A floor column carries a slewing joint that must unbolt for repair. This part is the column's top end. Heights count from its upper face, angles from the first rib.

- Below, it joins permanently to a tube, 194 mm outside with an 8 mm wall, and to six upright ribs, 10 mm thick, spaced at 60°.
- Above lies a flat ring with twelve M12 threads on a 230 mm circle, the first at 15°. Socket-head screws come up from below; their heads are 18 mm across.
- The joint's round housing, 168 mm in diameter, reaches 8 mm down into the part and is centred by it.
- Before that, a strip hung under the housing passes through; its corners lie on a 166 mm circle.
- The joint brings a bending moment of 7.6 kN m from any side.
- Indoor use; 150 a year.

The worst screw takes 4 × 7.6 kN m / (12 × 0.23 m) = 11 kN. It pulls 18 mm outside the tube wall, where each screw has about 51 mm of rim to itself. At 24 mm thick the rim sees 11,000 × 18 / (51 × 24² / 6), about 40 MPa, so mild steel S235 is enough and welds easily.

I cut the ring from plate by laser, with stock on the top and in the middle hole. Once the tube and ribs are welded on, I face it so that the joint beds flat, and bore the hole to size in the same setting. The 168.4 mm hole centres the housing within 0.2 mm a side and lets the strip through. The twelve 13.5 mm holes start at 15° and repeat every 30°, so two lie between each pair of ribs and every screw head stays clear of them. There is also 9 mm between head and tube for the weld. An outside diameter of 260 mm leaves 8 mm of metal beyond the holes.

CAD program (CadQuery, mm):

```python
"""Column flange. z = 0 is its lower face, on the tube; the upper face lies at z = 24, and the first rib on +x."""

import cadquery as cq

CLEAR = {12: 13.5}
FLANGE_D, FLANGE_T, FLANGE_PCD, FLANGE_BOLTS = 260, 24, 230, 12
SLEW_D = 168
WELD_GAP = 0.2


def slew_flange(hole):
    return (
        cq.Workplane("XY")
        .circle(FLANGE_D / 2)
        .circle(SLEW_D / 2 + WELD_GAP)
        .extrude(FLANGE_T)
        .polarArray(FLANGE_PCD / 2, 180 / FLANGE_BOLTS, 360, FLANGE_BOLTS)
        .circle(hole / 2)
        .cutThruAll()
    )


def make_column_flange():
    return slew_flange(CLEAR[12])


result = make_column_flange()
```
